Carries motor, gear pins, output bearing and angle sensor of a servo. Datum: its underside, mid-case, in mm.

- Motor: 16 can at (−10.9, 0), face at z 8.2, 6 mm boss, four M1.6 holes at radius 5.25, in the x and y directions.
- Pressed pins (diameter × length; position; lower end; gear's running face):
  - 1.5 × 6; (−6.22, −3.73); 8.2; 9.9
  - 1 × 6; (−4.43, 3.71); 8.2; 9.9
  - 1.5 × 10; (1.63, 2.97); 3.8; 6.6
  - 2 × 14; (3.01, −3.13); −0.7; 2.2
- Output at (11.4, 0): bearing bore 6, z 2.2 to 4.7, 219 N sideways. Gear above z 2.2, radius 7.2.
- Fourth pin: 200 N sideways at its lower end. Its wheel sweeps radius 4.95 at z 6.8 to 9.5.
- Sensor below the output: 4 mm bush, screw ears at y ±5.9, z −3.5.
- Case screws 1.7 at (±18, ±7.7).
- Cover's skirt inside: 39.2 × 18.6.
- Cover's screw posts: fill the corners to 2 inward of the screws, their inner corners rounded to radius 2.7 at the deck, and stand on the deck at z 1.9 at the motor end, 2.4 at the output end.
- 100,000 a year.

Six shafts have to keep their centres, so one moulding holds them all. PA6-GF30 is stiff enough: the fourth pin presses on its 2.9 mm deep hole with 200 / (2 × 2.9) = 34 MPa on average.

The plate is 39 × 18.4 and 1.9 thick, 0.1 clear of the skirt. A tower 9.7 high takes the motor from below. Its top is 1.5 thick and carries pins 1 and 2, so the first gears run above the motor. The fourth wheel's path is cut out of the tower with 0.3 to spare. At the end of the case the tower's wall would be under 0.5 mm, so a window 5.8 wide replaces it. It is open at the underside, so the core that forms the motor's bore forms it too, without a slide.

The bearing stands on a hollow spigot, 5.98 outside and 4.05 inside, with the sensor's bush inside it. The 219 N acts 1.25 above its foot and bends it to 17 MPa.

Pin holes are 1% under size for grip. Each boss ends at its gear's running face. Two posts under the plate take the sensor's screws.

The model, in CadQuery:

```python
"""Gear deck."""

import math
import cadquery as cq

CASE_L = 40.8
DRAFT = 0.6
MOTOR_X, OUTPUT_X = -10.9, 11.4
SCREW_X = 18
SCREW_Y = 7.7
SCREW_SPOTS = [(i * SCREW_X, j * SCREW_Y) for i in (-1, 1) for j in (-1, 1)]
SOCKET_WALL = 1.1
DECK_L, DECK_W, DECK_T, DECK_R = 39, 18.4, 1.9, 0.7
TOWER_H, TOWER_R, WELL_W, NOTCH_REACH, NOTCH_R, WINDOW_W = 9.7, 10, 19.6, 2.2, 3.1, 5.8
MOTOR_FACE_Z, DECK_SCREW_HOLE = 8.2, 2.05
CORNER_REACH = 1.7
CORNER_H = 0.5
RECESS_D, RECESS_DEPTH, RECESS_HOLE = 3.5, 0.7, 1.9
PILOT_PLAY, GEAR_ROOM = 0.05, 0.3
PIN_STRAIN = 0.01  # all the grip that the nylon bears; the pins lie trapped between the floors of the cover's blind sockets and, below, the motor's face (pins 1 and 2) or the floors of blind holes in the deck (pins 3 and 4)
THRUST_WALL, BRACE_L, BRACE_T, BRACE_H = 0.7, 3.4, 1.2, 4.2
POT_POST_D, POT_PILOT, POT_PILOT_DEPTH = 3.4, 1.4, 4.6
DECK_GATE_R, DECK_GATE_ANGLE, DECK_GATE_D, DECK_GATE_H = 9, 52, 1.3, 0.2  # the gate's pip, placed from the motor's axis
CRADLE_D = 16.1
FLOOR_T = 1.2
MOTOR_BOSS_D = 6
MOTOR_SCREW_R = 5.25
MOTOR_HOLES = [(i * MOTOR_SCREW_R, j * MOTOR_SCREW_R) for i, j in ((0, 1), (1, 0), (0, -1), (-1, 0))]
MOTOR_SCREW_SPOTS = MOTOR_HOLES[:2]  # two of the motor's four holes are used
POT_H = 4.5
POT_EAR_Y = 5.9
POT_EAR_T = 1
POT_BUSH_D = 4
BEARING_ID = 6
BEARING_W = 2.5
INNER_LAND_D = 6.9
OUTPUT_Z = 2.2
LEAD_IN, SEAT_LEAD_IN = 0.15, 0.3
SEAT_PLAY = 0.02


class Teeth:
    def __init__(self, count, module=0.3, shift=0, addendum=1):
        self.count = count
        self.module = module
        self.shift = shift
        self.addendum = addendum

    @property
    def tip_d(self):
        return self.module * (self.count + 2 * self.addendum + 2 * self.shift)


class Stage:
    """A wheel pressed onto the turned-down end of a steel pinion, running on a fixed pin."""

    def __init__(self, wheel, pinion, foot_z, pin_d, pin_z):
        self.wheel = wheel
        self.pinion = pinion
        self.foot_z = foot_z
        self.pin_d = pin_d
        self.pin_z = pin_z


SHIFT = 0.35
MOTOR_TEETH = Teeth(8, shift=0.45, addendum=0.8)
STAGES = {
    1: Stage(Teeth(31), Teeth(19), foot_z=9.9, pin_d=1.5, pin_z=MOTOR_FACE_Z),
    2: Stage(Teeth(32), Teeth(10, shift=SHIFT), foot_z=9.9, pin_d=1, pin_z=MOTOR_FACE_Z),
    3: Stage(Teeth(30), Teeth(10, shift=SHIFT), foot_z=6.6, pin_d=1.5, pin_z=3.8),
    4: Stage(Teeth(31), Teeth(13, shift=SHIFT), foot_z=2.2, pin_d=2, pin_z=-0.7),
}
OUTPUT_TEETH = Teeth(46)
PIN_BEARINGS = (-38.5, 76.5, -7)  # directions from the motor to pin 1, on to pin 2 and on to pin 3
MESHES = list(zip([MOTOR_TEETH, *(s.pinion for s in STAGES.values())], [*(s.wheel for s in STAGES.values()), OUTPUT_TEETH]))
CENTRE_DISTANCES = [p.module * ((p.count + w.count) / 2 + p.shift) for p, w in MESHES]


def polar(radius, degrees):
    angle = math.radians(degrees)
    return cq.Vector(radius * math.cos(angle), radius * math.sin(angle), 0)


def bearing_of(start, end):
    return math.degrees(math.atan2(end.y - start.y, end.x - start.x))


def shaft_places():
    """Motor, four pins and output; pin 4 closes the train on the near side."""
    places = [cq.Vector(MOTOR_X, 0, 0)]
    for distance, direction in zip(CENTRE_DISTANCES, PIN_BEARINGS):
        places.append(places[-1] + polar(distance, direction))
    third, output = places[-1], cq.Vector(OUTPUT_X, 0, 0)
    a, b, c = *CENTRE_DISTANCES[3:], (output - third).Length
    swing = math.degrees(math.acos((a * a + c * c - b * b) / (2 * a * c)))
    return [*places, third + polar(a, bearing_of(third, output) - swing), output]


SHAFTS = shaft_places()
DECK_GATE = SHAFTS[0] + polar(DECK_GATE_R, DECK_GATE_ANGLE)


def level(z, x=0, y=0):
    return cq.Workplane("XY", origin=(x, y, z))


def lean(height, degrees=DRAFT):
    return height * math.tan(math.radians(degrees))


def rounded_rect(length, width, radius):
    return cq.Sketch().rect(length, width).vertices().fillet(radius)


def corner_blocks(reach, radius, spots=SCREW_SPOTS):
    """Fills each corner of the case to that reach inside its screw, rounded toward the middle."""
    size = 8
    centres = [(x + math.copysign(size / 2 - reach, x), y + math.copysign(size / 2 - reach, y)) for x, y in spots]
    return cq.Sketch().push(centres).rect(size, size).reset().vertices().fillet(radius)


def corner_pads():
    """The raised corners round the deck's two screw holes at the output end."""
    size = 8
    centres = [cq.Vector(SCREW_X, side * SCREW_Y, 0) + polar(size / 2 - CORNER_REACH, side * 45) for side in (-1, 1)]
    outline = rounded_rect(DECK_L - 2 * lean(DECK_T), DECK_W - 2 * lean(DECK_T), DECK_R - lean(DECK_T))
    return (
        level(DECK_T)
        .pushPoints([(c.x, c.y) for c in centres])
        .polygon(4, size * math.sqrt(2))
        .extrude(CORNER_H)
        .intersect(level(DECK_T).placeSketch(outline).extrude(CORNER_H))
    )


def make_gear_deck():
    rise, last = TOWER_H - DECK_T, STAGES[4]
    deck = level(0).placeSketch(rounded_rect(DECK_L, DECK_W, DECK_R)).extrude(TOWER_H, taper=DRAFT)

    # The gear well and two corner notches leave the motor tower standing
    tower = level(DECK_T, MOTOR_X).circle(TOWER_R + lean(rise)).extrude(rise, taper=DRAFT)
    well = level(TOWER_H, MOTOR_X + CASE_L / 2).rect(CASE_L, WELL_W).extrude(-rise).cut(tower)
    wheel_room = (
        level(TOWER_H, SHAFTS[4].x, SHAFTS[4].y)
        .circle(last.wheel.tip_d / 2 + GEAR_ROOM)
        .extrude(-rise, taper=DRAFT)
    )
    notches = (
        level(TOWER_H)
        .placeSketch(corner_blocks(NOTCH_REACH + lean(rise), NOTCH_R + lean(rise), SCREW_SPOTS[:2]))
        .extrude(-rise, taper=DRAFT)
    )
    deck = deck.cut(well).cut(wheel_room).cut(notches).union(corner_pads())

    # The gate's pip stands on the tower's wall, 1.7 below the second wheel
    deck = deck.union(level(TOWER_H, DECK_GATE.x, DECK_GATE.y).circle(DECK_GATE_D / 2).extrude(DECK_GATE_H))

    # Bosses for the pins, the lower bearing and the potentiometer's screws
    for number, stage in STAGES.items():
        root = {1: MOTOR_FACE_Z, 2: MOTOR_FACE_Z, 3: DECK_T}.get(number, 0)
        deck = deck.union(
            level(root, SHAFTS[number].x, SHAFTS[number].y)
            .circle(stage.pin_d / 2 + (THRUST_WALL if number < 3 else SOCKET_WALL))
            .extrude(stage.foot_z - root, taper=DRAFT)
        )
    # the boss of pin 4 stops short of the output's teeth
    deck = deck.cut(level(DECK_T, OUTPUT_X).circle(OUTPUT_TEETH.tip_d / 2 + GEAR_ROOM).extrude(last.foot_z - DECK_T))
    brace_plane = cq.Plane(
        origin=(SHAFTS[3].x, SHAFTS[3].y, DECK_T), xDir=SHAFTS[0] - SHAFTS[3], normal=(0, 0, 1)
    )
    deck = deck.union(
        cq.Workplane(brace_plane).center(BRACE_L / 2, 0).rect(BRACE_L, BRACE_T).extrude(BRACE_H, taper=DRAFT)
    )
    deck = deck.union(
        level(0, SHAFTS[4].x, SHAFTS[4].y).circle(last.pin_d / 2 + SOCKET_WALL).extrude(last.pin_z - FLOOR_T)
    )
    pot_spots = [(OUTPUT_X, side * POT_EAR_Y) for side in (-1, 1)]
    deck = deck.union(
        level(0).pushPoints(pot_spots).circle(POT_POST_D / 2).extrude(POT_EAR_T - POT_H, taper=DRAFT)
    )
    seat, top = BEARING_ID - SEAT_PLAY, OUTPUT_Z + BEARING_W
    spigot = [(0, DECK_T), (INNER_LAND_D, DECK_T), (INNER_LAND_D, OUTPUT_Z), (seat, OUTPUT_Z), (seat, top - SEAT_LEAD_IN), (seat - 2 * SEAT_LEAD_IN, top), (0, top)]
    deck = deck.union(
        cq.Workplane("XZ", origin=(OUTPUT_X, 0, 0))
        .polyline([(d / 2, z) for d, z in spigot])
        .close()
        .revolve(360, (0, 0, 0), (0, 1, 0))
    )

    # Motor bore and the window where its wall would be too thin
    bore_r = CRADLE_D / 2 + lean(MOTOR_FACE_Z)
    window_x = -math.sqrt(bore_r**2 - (WINDOW_W / 2) ** 2)
    deck = deck.cut(
        level(0, MOTOR_X)
        .moveTo(-TOWER_R, -WINDOW_W / 2)
        .lineTo(window_x, -WINDOW_W / 2)
        .threePointArc((bore_r, 0), (window_x, WINDOW_W / 2))
        .lineTo(-TOWER_R, WINDOW_W / 2)
        .close()
        .extrude(MOTOR_FACE_Z, taper=DRAFT)
    )
    deck = deck.copyWorkplane(level(TOWER_H, MOTOR_X)).hole(MOTOR_BOSS_D + PILOT_PLAY)
    deck = (
        deck.copyWorkplane(level(TOWER_H, MOTOR_X))
        .pushPoints(MOTOR_SCREW_SPOTS)
        .cboreHole(RECESS_HOLE, RECESS_D, RECESS_DEPTH)
    )

    for number, stage in STAGES.items():
        deck = deck.copyWorkplane(level(stage.foot_z, SHAFTS[number].x, SHAFTS[number].y)).cskHole(
            stage.pin_d * (1 - PIN_STRAIN), stage.pin_d + 2 * LEAD_IN, 90, stage.foot_z - stage.pin_z
        )
    underside = cq.Workplane(cq.Plane(origin=(OUTPUT_X, 0, 0), xDir=(1, 0, 0), normal=(0, 0, -1)))
    deck = deck.copyWorkplane(underside).cskHole(POT_BUSH_D + PILOT_PLAY, POT_BUSH_D + 2 * SEAT_LEAD_IN, 90)
    deck = deck.cut(
        level(POT_EAR_T - POT_H).pushPoints(pot_spots).circle(POT_PILOT / 2).extrude(POT_PILOT_DEPTH)
    )
    return deck.copyWorkplane(level(TOWER_H)).pushPoints(SCREW_SPOTS).hole(DECK_SCREW_HOLE)


result = make_gear_deck()
```
